The part presses a transformer's ferrite core down onto its base, so that it neither rattles nor lifts when the machine is transported.

- Datum: the core's top face, a round-ended area of 94 x 28 mm. A rubber pad 1 mm thick lies on it.
- Two upright M5 rods, 74 mm to each side of the core's middle, with washers of 10 mm and nuts on top.
- An earthed aluminium sheet covers the middle 130 mm, 10.5 mm above the datum; the rods stand outside it.
- Load: 75 N upward from the core, a 5 g shock on 1.5 kg.
- Stray magnetic field at 25 kHz, and a warm core.
- 400 needed each year.

Between the pad and the sheet above there is 9.5 mm, and the field would heat a steel bar there. A plain bar of G10 laminate fits: 168 x 28 x 8 mm, drilled and routed from plate. It leaves 1.5 mm under the aluminium sheet.

The bar is as wide as the core, so the pad is backed over its full width. Two 5.5 mm holes, 148 mm apart, pass the rods, and the ends run 10 mm past them to carry the washers.

With 75 N spread over the core's 94 mm, the bending moment at the middle is 37.5 x (74 - 23.5) = 1,890 N mm. On a section of 28 x 8 mm that is 6 MPa, a small fraction of what the laminate bears. The nuts can therefore be tightened well beyond the shock load.

CAD program (build123d, mm):

```python
"""Clamp bar. Its underside lies on z = 0, on the rubber pad and so 1 mm above the core's top face."""

from build123d import *

CLEAR = {3: 3.4, 4: 4.5, 5: 5.5}
CRADLE = (168, 60, 12)
ROD_PITCH = 148
BAR_W = 28
BAR_T = 8


def pair(across, middle=(0, 0)):
    return [(middle[0] + i * across / 2, middle[1]) for i in (-1, 1)]


def rounded(size, radius, at=(0, 0, 0)):
    with BuildSketch(Plane(at)) as outline:
        RectangleRounded(size[0], size[1], radius)
    return outline.sketch


with BuildPart() as bar:
    extrude(rounded((CRADLE[0], BAR_W), 4), BAR_T)
    with Locations(*pair(ROD_PITCH)):
        Hole(CLEAR[5] / 2)

result = bar.part
```
